Drinks stand on this shelf, on a single column, while a robot drives them among guests. Datum: the shelf's middle.

- Four stemmed glasses, foot 68 mm, 0.58 kg each, on a radius of 153 mm at 0, 90, 180 and 270 degrees. They are slid in and out from the rim, and nothing else keeps them from creeping outward.
- Four bottles, 60 mm across, 0.55 kg each, on a radius of 147 mm, halfway between the glasses.
- Four posts, 25 mm across, on a radius of 170 mm at 26 degrees and every 90 from there; they carry 9 N in all.
- The column's socket below, 75 mm across.
- Braking reaches 1.5 m/s², on a surface that may be wet.
- The shelf should be hardly visible, at most 450 mm wide, and easy to wipe.
- 2,000 a year.

A wet glass on a smooth shelf can creep, yet a high rim would stop a guest from sliding it out. So each foot stands in a seat 69 mm across and only 0.5 mm deep, with a lip sloped at 30 degrees. Without any friction the lip holds to 9.81 x tan 30 = 5.7 m/s², well above the braking. A tall glass topples sooner than that, so a steeper lip would gain nothing. A guest need only raise the foot by half a millimetre to slide the glass out, and a cloth reaches every corner.

Clear acrylic is hardly seen and cements to posts and socket. A laser cuts the disc; a router then sinks the seats, which are polished clear again.

At 394 mm across, the disc leaves about 8.6 mm outside the seats. It hangs out from the 75 mm socket. Drinks, posts and its own weight bend it there by about 29 N mm per mm of edge, so 5 mm of thickness gives 6 x 29 / 25 = 7 MPa. The seats thin it to 4.5 mm only farther out, where bending is less. Bottles stand on the plain face.

The part in OpenSCAD (millimetres):

```openscad
// Lower tier.

$fn = 360;

TIER_D = 394;
LOWER_T = 5;
GLASS_R = 153;
// each glass stands in a shallow seat, whose sloping lip keeps it from creeping out
FOOT_SEAT = 69;
FOOT_LIP = 0.5;
FOOT_RAMP = 30;
eps = 0.01;

module foot_seat() {
    h = FOOT_LIP + eps;
    cylinder(h = h, r1 = FOOT_SEAT / 2, r2 = FOOT_SEAT / 2 + h / tan(FOOT_RAMP));
}

difference() {
    cylinder(h = LOWER_T, d = TIER_D);
    for (a = [0 : 90 : 270])
        rotate([0, 0, a])
            translate([GLASS_R, 0, LOWER_T - FOOT_LIP])
                foot_seat();
}
```
